The lid closes the battery box of a machinery skate and must shed drips and swarf. Datum: the back wall's outer face (y = 0, forward positive), the centreline, and the side walls' top edges (z = 0).
- The box is 612 mm wide. Its side walls are level to y = 220, then fall at 37 degrees to the front panel at y = 270.
- Between x = ±129 the panel is set back 14 mm for the controls, slanting out to ±143. The controls must stay in reach with the lid shut.
- Contents reach z = −1.5.
- Two torque hinges, 2 N m each, on a line at y = −7, z = −21. Their M4 studs sit at x = ±177 and ±203, z = −8.5. The lid should stay where it is left.
- Two latch keepers at x = ±200, z = −43.5, each on two M3 screws 14 mm apart. Behind them the front panel is cut away from x = ±186 to ±214, above z = −49.5, which clears the screws' nuts.
- It must not rack when lifted by one corner.

The hinges set the sheet's thickness. In 1.5 mm stainless the lid weighs about 2.4 kg with its centre 141 mm from the hinge line, so it pulls 3.3 N m against the hinges' 4. In 2 mm it would pull 4.4 and drop.

Thin sheet needs folded edges. The top bends down 20 mm at the back, 37 degrees at the slope, and again into a front lip. Side skirts 20 mm deep are folded last, and the front corners are TIG welded, which stops the lid racking. At 618 mm wide it leaves 1.5 mm to each side wall, so drips fall outside.

The front lip carries the keepers on either side. Between x = ±142 it is cut away, and the slope's edge is notched to follow the set-back panel, which leaves the controls open.

The outside is brushed, which also takes the sharpness off the cut edges.

The part in CadQuery (millimetres):

```python
"""Lid, drawn in its place on the skate: forward is -y, the back wall's outer face is at y = -280, and the side walls' top edges are at z = 181.5."""

from math import cos, radians, sin, tan
import cadquery as cq

CLEAR = {3: 3.4, 4: 4.5, 5: 5.5, 6: 6.6, 8: 9, 10: 11}  # ISO 273 medium
THIN = 1.5
BRUSHED = 0.2  # brushing breaks the lid's cut edges by so much
LID_W, LID_BACK, LID_BREAK, LID_FRONT, LID_TOP, LID_SLOPE = 618, -278, -502, -553, 183, 37
LID_LIP_Z, LID_SKIRT = 124, 20
LID_NOSE_Z = LID_TOP - (LID_BREAK - LID_FRONT) * tan(radians(LID_SLOPE))
NOTCH_X, NOTCH_Y = (129, 142), -541
LATCH_X = 200
KEEPER_Z = 138
KEEPER_SCREWS = 14
HINGE_X = 190
HINGE_Z = 160.5
HINGE_STUDS = 26
HINGE_REACH = 12.5


def folded(points, t, r):
    """The section of bent sheet: one face runs through points, the metal lies to its left, and each bend has the inner radius r."""
    line = [cq.Vector(*p) for p in points]
    ways = [(b - a).normalized() for a, b in zip(line, line[1:])]
    lefts = [cq.Vector(-w.y, w.x) for w in ways]
    mitres = [lefts[0], *((a + b) * (1 / (1 + a.dot(b))) for a, b in zip(lefts, lefts[1:])), lefts[-1]]
    other = [p + m * t for p, m in zip(line, mitres)]
    section = cq.Sketch().polygon([*line, *other[::-1], line[0]])
    for k in range(1, len(line) - 1):
        radii = (r + t, r) if ways[k - 1].cross(ways[k]).z > 0 else (r, r + t)
        for corner, radius in zip((line[k], other[k]), radii):
            section = section.reset().vertices(cq.selectors.NearestToPointSelector(corner.toTuple())).fillet(radius)
    return section.reset()


def cut_edges(sheet, t):
    """The outline of bent sheet on both skins, without its slots. Round holes stay sharp, as clinch nuts and studs need them."""
    flat = lambda face: 2 * face.Area() / sum(edge.Length() for edge in face.Edges()) > t
    bend = lambda face: face.geomType() == "CYLINDER" and not any(edge.IsClosed() for edge in face.Edges())
    edges = [edge for face in sheet.faces().vals() if flat(face) or bend(face) for edge in face.outerWire().Edges()]
    return [edge for edge in edges if sum(edge.isSame(e) for e in edges) == 1 and not edge.IsClosed()]


def pair(span, middle=0):
    return (middle - span / 2, middle + span / 2)


SIDES = (-1, 1)


def slope_z(y, below):
    """Height of a plane that lies so far inside the lid's sloping front."""
    return LID_TOP - (LID_BREAK - y) * tan(radians(LID_SLOPE)) - below / cos(radians(LID_SLOPE))


HINGE_HOLES = [s * x for s in SIDES for x in pair(HINGE_STUDS, HINGE_X)]
KEEPER_HOLES = [s * x for s in SIDES for x in pair(KEEPER_SCREWS, LATCH_X)]

# Its corner seams are TIG welded and brushed; drawn open
half, bend, hem = LID_W / 2, 2 * THIN, LID_TOP - LID_SKIRT
slope = cq.Plane(origin=(0, LID_BREAK, LID_TOP), xDir=(1, 0, 0), normal=(0, -sin(radians(LID_SLOPE)), cos(radians(LID_SLOPE))))
down = lambda y: (y - LID_BREAK) / cos(radians(LID_SLOPE))
crease, relief, seam = LID_BREAK + bend * tan(radians(LID_SLOPE / 2)), 6, THIN + 0.2
nose, knee = LID_FRONT + seam, LID_BREAK - relief

profile = [(LID_BACK, hem), (LID_BACK, LID_TOP), (LID_BREAK, LID_TOP), (LID_FRONT, LID_NOSE_Z), (LID_FRONT, LID_LIP_Z)]
lid = cq.Workplane("YZ", origin=(-half, 0, 0)).placeSketch(folded(profile, THIN, THIN)).extrude(LID_W)

# the top's edges are folded down instead
lid = lid.cut(
    cq.Workplane("XY", origin=(0, LID_BREAK, hem - 1))
    .pushPoints([(s * half, 0) for s in SIDES])
    .box(2 * bend, LID_BACK + 1 - LID_BREAK, 2 * LID_SKIRT, centered=(True, False, False))
)
lid = lid.cut(
    cq.Workplane(slope)
    .pushPoints([(s * half, 0) for s in SIDES])
    .box(2 * bend, 2 * relief, 4 * bend)
)
lid = lid.cut(
    cq.Workplane(slope)
    .workplane(offset=-2 * bend)
    .polyline([
        (-NOTCH_X[0], down(NOTCH_Y)), (-NOTCH_X[1], down(LID_FRONT) + 2), (-NOTCH_X[1], down(LID_FRONT) - 5),
        (NOTCH_X[1], down(LID_FRONT) - 5), (NOTCH_X[1], down(LID_FRONT) + 2), (NOTCH_X[0], down(NOTCH_Y)),
    ])
    .close()
    .extrude(4 * bend)
)
lid = lid.cut(
    cq.Workplane("XY", origin=(0, LID_FRONT, LID_NOSE_Z - 1 - 2 * LID_SKIRT))
    .box(2 * NOTCH_X[1], 2 * bend, 2 * LID_SKIRT, centered=(True, True, False))
)

for s in SIDES:
    edge = [(half, LID_TOP - 2 * bend), (half, LID_TOP), (half - 2 * bend, LID_TOP)]
    lid = lid.union(
        cq.Workplane("XZ", origin=(0, LID_BACK - bend, 0))
        .placeSketch(folded([(s * x, z) for x, z in edge[::s]], THIN, THIN))
        .extrude(LID_BACK - bend - crease)
    )
    lid = lid.union(
        cq.Workplane("YZ", origin=(s * (half - THIN / 2) - THIN / 2, 0, 0))
        .polyline([
            (LID_BACK, hem), (LID_BACK, LID_TOP - bend - 1), (crease, LID_TOP - bend - 1), (knee, slope_z(knee, seam)),
            (nose + 1, slope_z(nose + 1, seam)), (nose, slope_z(nose, seam) - 1), (nose, LID_LIP_Z), (nose + 2, LID_LIP_Z),
            (LID_BREAK + 4, hem),
        ])
        .close()
        .extrude(THIN)
    )

lid = lid.cut(
    cq.Workplane("XZ", origin=(0, LID_BACK, 0))
    .pushPoints([(x, HINGE_Z + HINGE_REACH) for x in HINGE_HOLES])
    .circle(4 / 2)
    .extrude(THIN)
)
lid = lid.cut(
    cq.Workplane("XZ", origin=(0, LID_FRONT + THIN, 0))
    .pushPoints([(x, KEEPER_Z) for x in KEEPER_HOLES])
    .circle(CLEAR[3] / 2)
    .extrude(THIN)
)

# all but the welded corners and seams
in_seam = lambda at: half - bend < abs(at.x) < half - 1 and (at.y < nose + 0.5 or at.z > slope_z(at.y, 2 * seam))
edges = [e for e in cut_edges(lid, THIN) if e.Center().z <= LID_TOP - 2 * bend and not in_seam(e.Center())]
lid = lid.newObject(edges).chamfer(BRUSHED)

result = lid
```
